A prosthetic thumb swings across the palm on this upright shaft, which runs in two plain bushes of 5 mm bore and turns with the thumb's bracket and a gear wheel. Measured up from the underside of the lower support, the bushes lie at 2.2 to 7.2 mm and 22.9 to 27.9 mm, the bracket's hub at 7.2 to 13.9 mm and the wheel at 13.9 to 22.4 mm, with 2 mm spring pins through them at 10.6 and 15.9 mm; below the lower bush there is a 7 mm hole, and the shaft goes in from there and must not come out upward. The thumb pushes with 267 N at a point 20 mm from the axis and 20.7 mm up, straight down or up to 12° outward, the gear turns it with 0.55 N m, sweat and water may reach it, and 150 are needed a year.

Bracket and wheel are pinned on after the shaft is in, so it can be one plain turned pin. It is cold-drawn 303 stainless with a certified yield of at least 400 MPa, which resists sweat and cuts cleanly at this small diameter.

- The diameter is 4.97 mm, a running fit in the bushes. A head, 6.6 × 1.6 mm, hides in the 7 mm hole and stops under the lower bush.
- Two 2 mm cross holes take the spring pins, which pass the torque without play. Both lie across the direction of the thumb's push, near the neutral line, where they weaken the shaft least.
- A slot in the head, 1 mm wide and in line with the holes, lets the fitter turn them to meet those in bracket and wheel.

Straight down, the push tilts the shaft with 267 × 20 = 5340 N mm, or 258 N at each bush. Between bracket and wheel this bends it with 258 × 11.5/12.05 = 246 MPa. At 12° outward the upper bush takes 295 N, which makes about 280 MPa. Both are above the yield of soft 303, about 240 MPa, the second by 17%, so a shaft of soft bar can stay bent. The cold-drawn bar's 400 MPa is 1.4 times the second, at the same diameter. This load still needs a test on first samples.

The part in FreeCAD (millimetres):

```python
"""Swivel shaft, upright along z. The underside of the lower support lies at z = 27.3.
Cold-drawn 303 stainless, certified yield at least 400 MPa."""

import FreeCAD as App
import Part
from FreeCAD import Vector

PIN_D = 2
SWIVEL_SHAFT = 4.97
SWIVEL_HEAD = (6.6, 1.6)
SWIVEL_PINS = (37.9, 43.2)
SWIVEL_Z = (27.3, 55.2)


def block(x, y, z):
    return Part.makeBox(x[1] - x[0], y[1] - y[0], z[1] - z[0], Vector(x[0], y[0], z[0]))


def across(d, y, z, half=30):
    return Part.makeCylinder(d / 2, 2 * half, Vector(-half, y, z), Vector(1, 0, 0))


def turned(profile):
    """A profile of (radius, z), turned about z."""
    points = [Vector(r, 0, z) for r, z in profile]
    face = Part.Face(Part.makePolygon(points + points[:1]))
    return face.revolve(Vector(0, 0, 0), Vector(0, 0, 1), 360)


def both(half):
    return -half, half


SHAFT_SLOT = (1, 0.8)
SHAFT = [(0, SWIVEL_Z[1]), (SWIVEL_SHAFT / 2 - 0.5, SWIVEL_Z[1]), (SWIVEL_SHAFT / 2, SWIVEL_Z[1] - 0.5), (SWIVEL_SHAFT / 2, SWIVEL_Z[0] + SWIVEL_HEAD[1]), (SWIVEL_HEAD[0] / 2, SWIVEL_Z[0] + SWIVEL_HEAD[1]),
         (SWIVEL_HEAD[0] / 2, SWIVEL_Z[0]), (0, SWIVEL_Z[0])]

shaft = turned(SHAFT)
shaft = shaft.cut([across(PIN_D, 0, z) for z in SWIVEL_PINS])
shaft = shaft.cut(block(both(5), both(SHAFT_SLOT[0] / 2), (0, SWIVEL_Z[0] + SHAFT_SLOT[1])))  # in line with the cross holes

result = shaft
Part.show(result)
```
